- Outer cover strip over the slot of an air cylinder, keeping dust and swarf out.
- It lies in a recess 15.4 wide along a 360 mm tube, held down by magnet strips along both edges.
- It runs on into each end cover, where two set screws, 5 mm beyond the tube's end and 5.5 either side of centre, press it down.
- The travelling table lifts it over a roller 8.6 above its seat. It has to lie flat again by the table's rubber wipers, 51 mm from the roller.
- Speeds reach 1 m/s. The lift passes along the strip on every stroke.
- 6000 a year.

It must spring flat after every pass and stick to magnets. Hard-rolled 301 does both; soft 304 would hardly be held. I shear it from flat strip, with no forming at all.

Thickness sets the bending stress. Lifting 8.6 mm within 51 mm works out as 12° flanks joined by 50 mm bends. At 0.15 mm that gives 193 000 x 0.15 / (2 x 50) = 290 MPa, low for spring-hard strip that bends on every stroke. Doubling the thickness would double the stress and make the band eight times as stiff over the roller.

A width of 14.6 leaves 0.4 mm each side in the recess, so it can't jam if it wanders. The cut length is about 384 mm: the tube, 11 mm at each end, which carries it well past the set screws, and about 1.7 mm for the arch. It is shown with its arch in the table, but is made straight.

The part in build123d (millimetres):

```python
"""Dust band 25x200. As it lies with the table where it stands: one arch from end scraper to end scraper, with the roller under its top.

x runs across, y along the tube from its middle and z up from the cylinder's mounting face: the band's seat is at z = 36.3 and the roller at y = -100.
"""

from collections import namedtuple
from math import cos, radians, sqrt, tan
from types import SimpleNamespace
from build123d import *

Thread = namedtuple("Thread", "d pitch drill")
M3, M4, M5, M6 = Thread(3, 0.5, 2.5), Thread(4, 0.7, 3.3), Thread(5, 0.8, 4.2), Thread(6, 1, 5)
M2_5 = Thread(2.5, 0.45, 2.05)
RP_8, RP_16 = Thread(9.73, 0.907, 8.6), Thread(7.72, 0.907, 6.6)
SIZES = dict(
    bore=(25, 16),
    axis_z=(20, 14),
    dead_length=(220, 160),  # overall length less the stroke
    # Tube
    tube_w=(46, 32),
    tube_h=(38.5, 26),
    tube_floor=(0.8, 0.5),  # the tube clears the mounting face
    sole=((5, 14, 1.2), (3.5, 9.7, 0.8)),  # relief in the underside: from x, to x, depth
    foot_groove=((4, 3), (2.8, 2.2)),  # for side supports: lower edge, depth
    switch_groove=((21.5, 4.2, 3), (14.6, 4.2, 3)),  # for 4 mm round switches: height, diameter, mouth
    lead_groove=((15, 4.2, 3), (10, 2.4, 1.8)),
    shoulder=((26, 29.5), (18.2, 19.2)),  # height at the side and at the waist
    flange_w=(40, 28),
    flange_edge=(2.5, 1.5),
    undercut=(3, 2),  # 45 degree face for the adjuster's clamps
    land=(1.6, 1.5),
    recess_w=(15.4, 9.4),
    seat_z=(36.3, 24.4),  # the dust band lies here
    magnet_strip=((3, 1.2), (1.8, 1)),
    slot_w=(4.4, 3.4),
    slot_step=((3.2, 0.4, 1.5), (2.45, 0.2, 0.8)),  # half width, foot and roof above the bore
    slot_lead=((0.2, 0.5), (0.15, 0.3)),  # leads the belt's legs into the slot: width, height
    passage=((14.5, 10, 4.5), (9.5, 6.8, 3)),  # x, z, diameter
    tie_thread=(M4, M3),
    tie_length=(35, 25),
    tie_top=((13, 32), (9, 21.3)),
    tie_bottom_z=(4.3, 3.2),
    # Seal belt and dust band but for the band's thickness
    belt_w=(9.2, 6.6),
    belt_web=((1.6, 2), (1, 1.3)),  # thickness at the legs and at its crown
    belt_h=(2.8, 1.6),
    belt_leg=(0.8, 0.6),
    leg_tip=((0.3, 0.5), (0.3, 0.35)),  # taper: width, height
    belt_wave=((-8.2, 20, 25, 57), (-5.4, 20, 16, 42.5)),  # rise, angle, radius, reach
    band_w=(14.6, 8.6),
    band_wave=((8.6, 12, 50), (6, 12, 40)),  # rise, angle, radius
    band_tuck=(11, 9),  # length inside each head cover
    # Head cover
    cover_l=(30, 20),
    cover_w=(53, 37),
    cover_h=(39, 27),
    crown_h=(40.5, 28),
    crown_w=(26, 16),
    mount_x=(21, 15),
    mount_in=(7, 3.5),
    mount_d=(5.6, 3.5),
    mount_sink=((9, 5.5), (6, 3.5)),
    foot_thread=((M6, 9.5, 5), (M5, 10, 16.5)),  # mounting from below: thread, depth, y
    set_screw=((M3, 4), (M2_5, 3)),  # thread, length
    band_screw=((5.5, 5), (2.5, 5)),  # x, y
    belt_screws=((17, 25), (15,)),
    spigot_l=(9, 7),
    tunnel_drop=(1.2, 0.9),  # floor of the belt's tunnel under the top of the bore
    port=((RP_8, 7.5), (M5, 5)),  # thread, depth
    bottom_port=((RP_16, 7.5), (M5, 5)),
    port_y=(14, 10.3),
    port_z=((26, 9), (18, 6)),  # this end's chamber, the far chamber: fittings with 14 and 10 mm hexagons turn side by side
    gallery_z=(20, 15.5),
    end_port_x=(12, 8.5),
    bottom_port_x=(9, 6.5),
    duct_d=(4, 2.5),
    passage_ring=((5, 1.2), (3, 1)),
    pockets=(  # face, cover, two centres (x toward the ports, z or y), width, depth
        [("end", "both", (-12, 9), (-12, 22.5), 7.5, 10.5), ("end", "near", (11.5, 20), (12, 22.6), 7.5, 12), ("end", "far", (12, 9), (12, 22.5), 7.5, 12),
         ("end", "near", (-3, 11.2), (3, 11.2), 3.6, 18), ("end", "far", (-3, 11.2), (0.5, 11.2), 3.6, 18), ("end", "near", (10.5, 18), (14.3, 18), 4.4, 20),
         ("base", "both", (-20.5, 13.5), (-20.5, 14.5), 7, 31), ("base", "both", (-12, 5.2), (-8.6, 5.2), 6, 24),
         ("base", "near", (7, 4.6), (7, 7), 5.8, 15), ("base", "far", (7, 4.5), (7.5, 13), 5.8, 15), ("base", "far", (8, 11), (8, 13), 4.6, 19.5), ("base", "far", (21.2, 13), (21.2, 15), 6, 19),
         ("seat", "both", (12.3, 31.2), (14, 32.2), 6, 12), ("seat", "both", (-12.3, 31.2), (-14, 32.2), 6, 12), ("seat", "both", (17, 26.2), (18, 26.2), 4, 7),
         ("seat", "both", (17.8, 36.3), (18.3, 36.3), 2.4, 11), ("seat", "both", (-17.8, 36.3), (-18.3, 36.3), 2.4, 11), ("seat", "both", (-19, 17.5), (-18.5, 25), 6, 8),
         ("spigot", "both", (5.4, 25.2), (4.6, 25.9), 3.6, 15), ("spigot", "both", (-0.5, 12.5), (0.5, 12.5), 3.6, 15)],
        [("end", "both", (-8, 6), (-8, 14), 5.5, 5.5), ("end", "near", (7.2, 14.6), (8.2, 14.6), 4.4, 6.5), ("end", "far", (8, 6), (8, 14), 5.5, 6.4),
         ("base", "both", (-13.8, 4.5), (-13.8, 9.5), 5, 20), ("base", "both", (-7.5, 3.8), (-5.4, 3.8), 4.2, 16), ("base", "both", (5, 3.6), (5, 6), 3.6, 10),
         ("base", "far", (14.4, 4), (14.4, 9.5), 4.2, 9.5), ("end", "both", (-1.5, 9.5), (1.5, 9.5), 3.4, 10)]),
    # Air cushion
    boss_d=(8, 6),
    boss_bore=(4.2, 2.4),
    boss_l=(21, 17),
    boss_root=(9, 7.5),
    boss_ring=((5.8, 0.9), (3.8, 0.9)),
    bleed=((8, 2, 5), (5, 1.2, 2.8)),  # x, diameter, and the spot face that lets air past the piston's land
    needle_y=(4.5, 4),
    needle_body=((2.2, 7), (2, 5.6)),  # depths under the cover's side face
    needle_thread_end=(14, 11),
    needle_cone=((18.2, 23), (12, 16.5)),
    needle_seat=((20.5, 2), (14.6, 1.5)),  # depth, diameter
    # Table and yoke
    table_l=(110, 80),
    table_w=(42, 30),
    table_h=(54, 37),
    table_gap=(1, 0.8),
    load_holes=((30, 60, M5, 9), (20, 40, M4, 6)),
    bracket_hole=((46.7, M5, 9, 10, 2), (32.5, M4, 5, 6.5, 1)),  # floating bracket: height, thread, depth, counterbore
    top_cover_w=(19, 13),
    top_cover_h=(3.8, 3),
    channel_floor=(43.5, 29.2),
    neck_w=(3.6, 2.7),
    barrel=((23.5, 14, 60), (15, 8.5, 42)),  # outside, bore, length
    bearing=((10.5, 16, 40.6), (6.6, 10.4, 27.9)),  # from x, to x, top
    wiper_x=(19.1, 13.1),
    roller=((6, 7), (4, 4)),
    roller_pin=((3, 12), (1.5, 6)),
    separator_l=(11, 8),
    peg=((36.5, 2, 4), (24.3, 1.5, 3)),  # height, diameter, length
    # Piston
    head_l=(9, 7),
    stem_d=(18, 11.3),
    plug_l=(14, 10),
    cross_pin=((3, 22, 1.2), (2, 14, 1)),  # diameter, length, drop under the axis
    piston_seal=((19, 3.2), (12, 2.5)),  # bore, width
    cushion_seal=((12, 3), (9, 2.3)),  # outside, width
    wear_land=(7, 5.5),
    wear_lug=((3, 2), (3, 1.5)),  # keys the wear ring to the barrel: width, length
    magnet=((7, 6, 1.5), (5, 4, 1)),  # length, width, thickness
    # Table end cover
    end_screw=((15.5, 46.7, M4, 12), (11, 32.2, M3, 10)),
    end_sink=((9.3, 3), (6.2, 2)),
    spacer_d=(6, 4.6),
    centre_hole=(6, 4.3),
    key=((5, 20, 3), (4, 14, 4)),  # height, length, thickness
    scraper_ears=((18.4, 39.4, 42.4), (12, 26.8, 28.6)),  # width, underside, top
)
B25, B16 = (SimpleNamespace(**{name: pair[k] for name, pair in SIZES.items()}) for k in (0, 1))
OVERTRAVEL = 0.4  # at each end: the stroke's tolerance is +1.8/0
BAND_T = 0.15
END_COVER_T = 6
PLAY = 0.1  # on each side of a moulded piece
CAP_HEADS = {3: (5.5, 3, 2.5), 4: (7, 4, 3)}  # ISO 4762: diameter, height, key
for s in (B25, B16):
    s.radius = s.bore / 2
    s.bore_top = s.axis_z + s.radius
    s.lip_z = s.axis_z + sqrt(s.radius**2 - (s.belt_w / 2) ** 2)
    s.land_x = s.flange_w / 2 - s.land
    s.spigot_d = s.bore - 0.1
    s.piston_face = s.dead_length / 2 - s.cover_l - s.spigot_l - OVERTRAVEL
    s.head_back = s.piston_face - s.head_l
    s.yoke_l = s.table_l - 2 * END_COVER_T
    s.neck_end = s.barrel[2] / 2
    s.pin_y = s.neck_end - s.plug_l / 2
    s.roller_z = s.seat_z + s.band_wave[0] - s.roller[0] / 2
    s.ties = [(-s.tie_top[0], s.tie_top[1]), s.tie_top, (0, s.tie_bottom_z)]
    s.tie_sink = (CAP_HEADS[s.tie_thread.d][0] + 0.5, CAP_HEADS[s.tie_thread.d][1] + 0.4)
    s.duct_z = s.port_z[0] - (s.port[0].drill - s.duct_d) / 2 + 0.1
    s.magnet_y = s.head_back - s.magnet[0] / 2 - PLAY
    s.waist_r = s.radius - 0.55
Actuator = namedtuple("Actuator", "size stroke x y table adjusters")
LEFT = Actuator(B25, 200, 0, 0, -100, ())


def slope(degrees):
    return tan(radians(degrees))


def both_sides(half):
    return [*half, *((-x, z) for x, z in reversed(half) if x)]


def across(y=0):
    """The cross-section plane at y: its sketches read (x, z)."""
    return Plane.XZ.offset(-y)


def tube_length(c):
    return c.stroke + c.size.dead_length - 2 * c.size.cover_l


def band_corners(s):
    """Where the band's slopes meet its level runs (knee, from the table's centre), and each other (apex, over its seat)."""
    rise, angle, radius = s.band_wave
    apex = rise + radius * (1 / cos(radians(angle)) - 1)
    return apex / slope(angle), apex


def wave_path(corners, radius, z, centre, length):
    """A strip at height z; corners: (y from the table's centre, rise) of one half of its wave, from outside in."""
    with BuildLine(Plane.YZ) as path:
        FilletPolyline((-length / 2, z), *((centre - y, z + rise) for y, rise in both_sides(corners)), (length / 2, z), radius=radius)
    return path.wire()


def band_span(c):
    return tube_length(c) + 2 * c.size.band_tuck


c = LEFT

s = c.size
middle, (knee, apex) = s.seat_z + BAND_T / 2, band_corners(s)
with BuildPart() as band:
    with BuildSketch(across(-band_span(c) / 2)), Locations((0, middle)):
        Rectangle(s.band_w, BAND_T)
    sweep(path=wave_path([(knee, 0), (0, apex)], s.band_wave[2], middle, c.table, band_span(c)))

result = band.part
```
